We need a pin for the joints of an underwater gripper, 96 a year. The same pin has to serve two places.

First, it carries a jaw in the palm. The palm is 54 mm wide with 8 mm holes through two walls, each 8 mm thick. Between them the jaw, 37.6 mm wide, rocks on two polymer bushes of 8 mm bore, 15 mm long, one at each end of its own bore. The load here is 1,520 N at peak, across the pin.

Second, it joins two fingers to a jaw, a stack also 54 mm wide with 8 mm holes. Nothing moves there.

The pin must not work its way out, and must come out with hand tools when fingers are changed. There is free room on both outer faces. Sea water and sand.

Both stacks are 54 mm wide, so one length serves. The shank is 7.97 mm across and 53.9 mm long, with a 16 mm head, 2 mm thick. The far end has an M5 thread, 9.5 mm deep, for a button screw with a locking patch, which keeps it from shaking loose. The shank is 0.1 mm short, so the screw's head bears on the stack and not on the pin.

A screwdriver slot runs right across the head, 1.6 mm wide and 1 mm deep, and holds the pin still while the screw is turned. A plain round head gives a tool no proper hold: once the screw is slack, its patch turns the pin with it, and the screw doesn't come out.

Bending sets the material. Each wall takes 760 N, about 11.7 mm from the middle of the nearer bush: 760 × 11.7 / 49.7 = 179 MPa. Stainless 316 yields at about 205 MPa, so the margin at peak is small. It also gives the bushes a running face that doesn't rust. Their pressure is 1,520 / (8 × 30) = 6.3 MPa.

The pin is turned from bar on a centre, which keeps the slim shank straight, and then tapped. The head is faced and slotted last.

The model, in CadQuery:

```python
"""Knuckle pin."""

import cadquery as cq

PALM_WIDTH = 54
KNUCKLE_D = 8
KNUCKLE_PIN = (KNUCKLE_D - 0.03, PALM_WIDTH - 0.1)
DRIVER_SLOT = (1.6, 1)  # width and depth
PITCH = {3: 0.5, 4: 0.7, 5: 0.8, 6: 1, 8: 1.25, 10: 1.5, 20: 2.5}


def tapped(size, depth, pitch=None):
    """Blind threads, drilled three pitches deeper."""
    pitch = pitch or PITCH[size]
    core, end = size - pitch, depth + 3 * pitch
    return (
        cq.Workplane("XY")
        .circle(size / 2)
        .extrude(depth)
        .faces(">Z")
        .workplane()
        .circle(core / 2)
        .extrude(end - depth)
        .union(cq.Workplane(obj=cq.Solid.makeCone(core / 2, 0, 0.3 * core, pnt=cq.Vector(0, 0, end))))
    )


d, length = KNUCKLE_PIN
head = cq.Workplane("XY").circle(8).extrude(2).faces(">Z").edges().chamfer(0.6)
shank = cq.Workplane("XY").circle(d / 2).extrude(-length).faces("<Z").edges().chamfer(0.4)

result = (
    head.union(shank)
    .cut(tapped(5, 9.5).translate((0, 0, -length)))
    # the slot across the head, which holds the pin while its screw is turned
    .cut(cq.Workplane("XY", origin=(0, 0, 2)).box(17, DRIVER_SLOT[0], 2 * DRIVER_SLOT[1]))
)
```
